- Turns a motor's rotation into the 25 mm vertical stroke of a refrigerator's displacers. Origin: crank axis, in the crank bearing's mid plane, at mid stroke.
- Crank bearing: 19 mm outside, 6 mm wide, on a 12.5 mm throw. It enters from the motor side at assembly, almost blind.
- Rods: one up, one down, on one vertical axis; each is 7.98 mm with a 5.95 x 5 mm tenon.
- A fixed 4 mm pin points at the yoke's edge at crank height, its tip 26.3 mm from the rod axis. It must stop the yoke from twisting.
- Room: crank face 6 mm towards the motor; housing roof 32.5 mm up; side walls 30.7 mm out.
- Load: 5 N m / 12.5 mm = 400 N at mid stroke, acting 12.5 mm off the rod axis.
- Dry helium; 43 million turns in 10,000 hours.
- 600 are needed yearly.

A bearing rolls on this slot for 43 million turns, so the track must be hard and true. I mill the yoke from 420 stainless, braze it to its rods, harden it, then jig grind the slot square to them.

- **Slot, 45 x 19.05 mm.** The motion needs 25 + 19 = 44 mm of length. Play across the bearing is 0.05 mm, which limits knock at each reversal.
- **10 mm thick.** This covers the 6 mm bearing and clears the crank by 1 mm. A 1.2 mm chamfer on the motor side leads the bearing in.
- **37 mm high.** Bars of 9 mm remain above and below the slot, and the top stays 1.5 mm under the roof.
- **Blind rod seats, 6 x 5.3 mm.** They leave 3.7 mm of metal, so the track is unbroken. This is the weakest section: a push on the far bar brings it up to 300 N x 25 mm / 66 mm³ = 114 MPa.
- **Edge groove, 4.1 x 2.5 mm, over the full height.** The pin engages by 1.7 mm throughout the stroke.

CAD program (CadQuery, mm):

```python
"""Yoke."""

import cadquery as cq

YOKE_T, YOKE_W, YOKE_H, YOKE_CORNER, YOKE_SLOT, GUIDE_GROOVE, GROOVE_ROOT = 10, 56, 37, 2, (45, 19.05), (4.1, 2.5), 0.762
SLOT_LEAD, ROD_SEAT = 1.2, (6, 5.3)  # the rods' seats are blind, and leave the bearing's tracks whole

slot = cq.Workplane("YZ").slot2D(*YOKE_SLOT).extrude(YOKE_T, both=True)

yoke = (
    cq.Workplane("XY")
    .box(YOKE_T, YOKE_W, YOKE_H)
    .edges("|X")
    .fillet(YOKE_CORNER)
    .cut(slot)
    .faces(">X")
    .wires(cq.selectors.LengthNthSelector(0))
    .edges()
    .chamfer(SLOT_LEAD)
)

seat = (
    cq.Workplane("XY", origin=(0, 0, YOKE_H / 2))
    .circle(ROD_SEAT[0] / 2)
    .extrude(-ROD_SEAT[1])
    .faces("<Z")
    .edges()
    .fillet(GROOVE_ROOT)
)

groove = (
    cq.Workplane("XY")
    .box(GUIDE_GROOVE[0], 2 * GUIDE_GROOVE[1], 2 * YOKE_H)
    .edges("|Z")
    .fillet(GROOVE_ROOT)
    .translate((0, -YOKE_W / 2, 0))
)

result = yoke.cut(seat).cut(seat.mirror("XY")).cut(groove)
```
